- A plastic bumper bracket on a delivery vehicle must slide fore and aft as the body grows in the sun, while its bolts stay tight. This part is the guide at one bolt.
- The bracket's flange is 43 mm thick and has a rubber bush in it, bored 16 mm. It needs 7 mm of travel each way.
- An M10 bolt passes through, tightened to 20 kN.
- One end stands on a steel tube in the frame, 15.9 mm outside and 11 inside. A large washer under the bolt's head closes the other end.
- Rain and road salt reach it.
- Forty a year.

The sleeve carries the bolt's whole pull, so the bracket is never clamped. Its length is the flange plus the travel both ways: 43 + 2 × 7 = 57 mm.

Outside it is 15.9 mm, free by 0.1 mm in the bush. The bore is 11 mm, matching the tube it stands on, with 0.5 mm lead-ins. At the ends that leaves a ring of 85 mm², and 20 kN presses on it with 234 MPa. Mild steel S235 would be right at its yield; C45 keeps a margin.

It is turned from bar in two set-ups, so both ends are faced, and zinc-plated against the salt.

CAD program (CadQuery, mm):

```python
"""Bumper sleeve. Its bolt clamps it on a crush tube, past the nylon."""

import cadquery as cq

TUBE = 50
TUBE_WALL = 3
CRUSH_D = 16
PLUG_H = TUBE - 2 * TUBE_WALL - 1
BUMPER_FLANGE = PLUG_H
BUMPER_FLOAT = 7
BUMPER_SLEEVE_L = BUMPER_FLANGE + 2 * BUMPER_FLOAT


def turned(*profile):
    """A piece turned about z from corners (diameter, z)."""
    return (
        cq.Workplane("XZ")
        .polyline([(d / 2, z) for d, z in profile])
        .close()
        .revolve(360, (0, 0), (0, 1))
    )


outside = CRUSH_D - 0.1
bore = 11
length = BUMPER_SLEEVE_L
lead = 0.5

result = turned(
    (bore + 2 * lead, 0),
    (outside, 0),
    (outside, length),
    (bore + 2 * lead, length),
    (bore, length - lead),
    (bore, lead),
)
```
